- Job: upper half of a two-plate arm that carries one motor of a hexacopter.
- Datum: aircraft centre, x outwards along the arm.
- Root: clamped level out to x = 97, between a hub plate above and 15 mm spacers below. M2.5 screws at (72, 0) and (90.5, ±15).
- Mate: a lower plate of the same outline, 15 mm below at the root. The two meet halfway and lie together, level, from the neck to the tip. Two M2.5 screws join them at (185.5, ±8.3).
- Motor: axis at x = 210 when fitted, 28 mm across, M3 holes on 16 or 19 mm circles. Its shaft end hangs below its base.
- A controller lies between the plates, tied from x = 102 to 146; three motor leads must reach it.
- Thrust: 7 N upwards on the pair.
- 18,000 a year.

Laminate can't be formed to the curve between root and neck, so this plate is a leaf spring: 1.6 mm FR4, routed flat with the weave along it, and bent when fitted. Bending it 7.5 mm over 89 mm strains it by about 3 × 1.6 × 7.5 / 89² = 0.45%, roughly 100 MPa against some 400 MPa.

The curve uses up 0.4 mm of length. The neck and motor holes are therefore 0.4 mm further out, and the motor comes to 210 mm.

The outline is widest at the root, to take the screws 30 mm apart, and narrows to about 22 mm at the neck. It widens again to a pad for the motor. Four 3.2 mm slots cover both bolt circles, and an 8.5 mm hole clears the shaft end.

A 44.5 x 3.5 mm slot takes the controller's ties, and a 9 x 5.5 mm opening passes the leads. Close to the neck, at x = 173.5, the sprung plates would be only 0.3 to 1.4 mm apart along it, and a motor lead is about 2 mm thick, so the leads couldn't run on between the plates to the controller. The opening therefore lies at x = 155, where the plates are about 4 mm apart: 3 mm at its outer end and 5 mm at its inner end. That leaves 4.4 mm of laminate between it and the tie slot.

The part in build123d (millimetres):

```python
"""Upper arm."""

from build123d import *

PLATE = 1.6
M25_HOLE = 2.6  # drilled close: its three root screws locate an arm within 0.8 at the motor
M3_HOLE = 3.2
MOTOR_R = 210
ROOT_SCREWS = [(72, 0), (90.5, 15), (90.5, -15)]
ROOT_NOSE, ROOT_NOSE_R = 66.5, 3.5
ARM_EDGE = [((89.5, 20), 4), ((109, 14.3), 70), ((192, 11), 14), ((202, 14.6), 8), ((226.5, 10), 2)]  # each with its corner radius
NECK_X, NECK_Y = 185.5, 8.3
TIE_SLOT_FROM, TIE_SLOT_TO, TIE_SLOT_WIDTH = 102, 146.5, 3.5
LEAD_HOLE_X, LEAD_HOLE = 155, (9, 5.5)  # where the sprung plates are 4 apart, for motor leads 2 thick
MOTOR_BORE = 8.5
MOTOR_PATTERN = (16, 19)  # standard base of a 22-size outrunner: M3 at 16 and 19 mm
TAKE_UP = 0.4  # what the curve takes of a plate's length, so that the motor stands at MOTOR_R when it is sprung
NECK_HOLES = [(NECK_X + TAKE_UP, side * NECK_Y) for side in (1, -1)]
MOTOR_SEAT = (MOTOR_R + TAKE_UP, 0)


def corners_at(sketch, *points):
    """The sketch's corner nearest each point."""
    return [sketch.vertices().sort_by_distance((*p, 0))[0] for p in points]


def arm_outline(slotted):
    """An arm plate, flat, with the weave along it. Its origin is the frame's centre."""
    edge = [((x + TAKE_UP if x > NECK_X else x, y), r) for (x, y), r in ARM_EDGE]
    rounds = [((ROOT_NOSE, 0), ROOT_NOSE_R), *[((x, -y), r) for (x, y), r in edge], *reversed(edge)]
    near, far = MOTOR_PATTERN
    with BuildSketch() as arm:
        Polygon(*[p for p, _ in rounds], align=None)
        for point, radius in rounds:
            fillet(corners_at(arm, point), radius)
        with Locations(*ROOT_SCREWS, *NECK_HOLES):
            Circle(M25_HOLE / 2, mode=Mode.SUBTRACT)
        if slotted:
            with Locations(((TIE_SLOT_FROM + TIE_SLOT_TO) / 2, 0)):
                SlotOverall(TIE_SLOT_TO - TIE_SLOT_FROM, TIE_SLOT_WIDTH, mode=Mode.SUBTRACT)
        with Locations((LEAD_HOLE_X + TAKE_UP, 0)):
            SlotOverall(*LEAD_HOLE, mode=Mode.SUBTRACT)
        with Locations(MOTOR_SEAT):
            Circle(MOTOR_BORE / 2, mode=Mode.SUBTRACT)
            with PolarLocations((near + far) / 4, 4, start_angle=45):
                SlotCenterToCenter((far - near) / 2, M3_HOLE, mode=Mode.SUBTRACT)
    return arm.sketch


outline = arm_outline(slotted=True)
with BuildPart() as arm:
    extrude(outline, amount=PLATE)

result = arm.part
```
